The lower shank of a leg exoskeleton joins an adjustable flat bar above to a turning ankle below. Heights are from the ankle's cross pin.

1. Bar: 25.8 x 6 mm, M5 threads every 10 mm. It enters from above along the wearer's side, its face toward the wearer 10.5 mm from the ankle's turning axis. Screws from that side hold it at 44 and 74 mm, and clamp a calf cuff too. No fore-and-aft rattle.
2. Ankle bearing: a plug of 25.7 x 20.7 mm enters from below, 20 mm deep, up to 7 mm above the pin.
3. Pin: 5 mm thick, 36 mm long, fore and aft. It turns with the foot and must stop at 20 degrees each way. It carries the hanging foot, but not the standing weight.
4. Room: a crank comes down to 92 mm.
5. Load: 100 N at a toe, up to 0.42 m from the upper screw.

One shape for both legs; four a year.

Bar and plug ask for a straight 26 x 21 mm bore, so this is a rectangular tube, 30 x 25 mm with 2 mm walls, sawn to 95 mm. 6061-T6 is strong enough: if the two screws, 30 mm apart, took the toe's 42 N m alone, each would press 1,400 N on the wall, or 140 MPa.

Their holes are 5.3 mm and go through the wearer's side only. They draw the bar flat against that wall.

The ankle pin runs in slots in the front and rear walls, 16.2 mm long and 6 mm high. The slots' ends stop the turn, so no extra stop is needed. They sit 0.3 mm above the pin's centre: standing weight never reaches the pin, and the lifted foot hangs on it.

The bar has 0.2 mm of play in the bore. An M4 screw on its edge takes that up. Both edges are tapped, so one tube serves either leg. The wall gives it only 2 mm of thread, so it must be set lightly.

The part in build123d (millimetres):

```python
"""Shank tube. The ends of the two slots stop the ankle's turn. Both edges are tapped for the side screw, so that it serves either leg.

The origin is the middle of the tube's upper end, 82 mm above the ankle's cross pin; Y points up the shank and Z away from the wearer.
top, end, screws and the names in _S are distances down from the knee's axis, which is drawn 305 mm above the pin; u and ANKLE_U are distances out from the wearer's middle."""

from math import cos, radians, sin
from types import SimpleNamespace as Sizes
from build123d import *

ANKLE_TURN = 20
CLOSE = {4: 4.3, 5: 5.3}  # holes whose screws carry torque in shear
DOWEL_D = 5
SLIDE_PLAY = 0.2  # bars are milled to this fit in their tubes, whose walls take the torque
BAR_T = 6
TUBE_WALL = 2
SHANK_TUBE = Sizes(width=30, depth=25, top=223, end=318, screws=(231, 261))
SHANK_BAR = Sizes(width=SHANK_TUBE.width - 2 * TUBE_WALL - SLIDE_PLAY, top=110, end=267, rows=[(116, 7), (201, 7)], screw=5, lap=(156, 176), dowels=(), u=205)
SIDE_SCREW_S = 261
ANKLE_U = SHANK_BAR.u - TUBE_WALL + SHANK_TUBE.depth / 2
KEEPER_S = 305
KEEPER_SLOT, KEEPER_LIFT = 6, 0.3  # the slot lies high, so that standing weight passes through the ankle bearing and not the pin


def tube_section(tube, wall, plane):
    with BuildSketch(plane) as section:
        RectangleRounded(tube.width, tube.depth, wall)
        Rectangle(tube.width - 2 * wall, tube.depth - 2 * wall, mode=Mode.SUBTRACT)
    return section.sketch


def link_tube(tube, screw):
    """Rectangular tube; two screws draw the bar against its inner wall."""
    with BuildPart() as sleeve:
        extrude(tube_section(tube, TUBE_WALL, Plane.XZ), tube.end - tube.top)
        with Locations(*[(0, tube.top - s, -tube.depth / 2) for s in tube.screws]):
            Hole(CLOSE[screw] / 2, TUBE_WALL)
    return sleeve.part


KEEPER_SWEEP = (SHANK_TUBE.width * sin(radians(ANKLE_TURN)) + DOWEL_D) / cos(radians(ANKLE_TURN))  # length of the keeper pin's slot

with BuildPart() as tube:
    add(link_tube(SHANK_TUBE, SHANK_BAR.screw))
    with BuildSketch(Plane.YZ):
        with Locations((SHANK_TUBE.top - KEEPER_S + KEEPER_LIFT, 0)):
            SlotOverall(KEEPER_SWEEP, KEEPER_SLOT, rotation=90)
    extrude(amount=SHANK_TUBE.width, both=True, mode=Mode.SUBTRACT)
    with Locations(Pos(0, SHANK_TUBE.top - SIDE_SCREW_S, SHANK_BAR.u + BAR_T / 2 - ANKLE_U) * Rot(0, 90, 0)):
        Hole(2)

result = tube.part
```
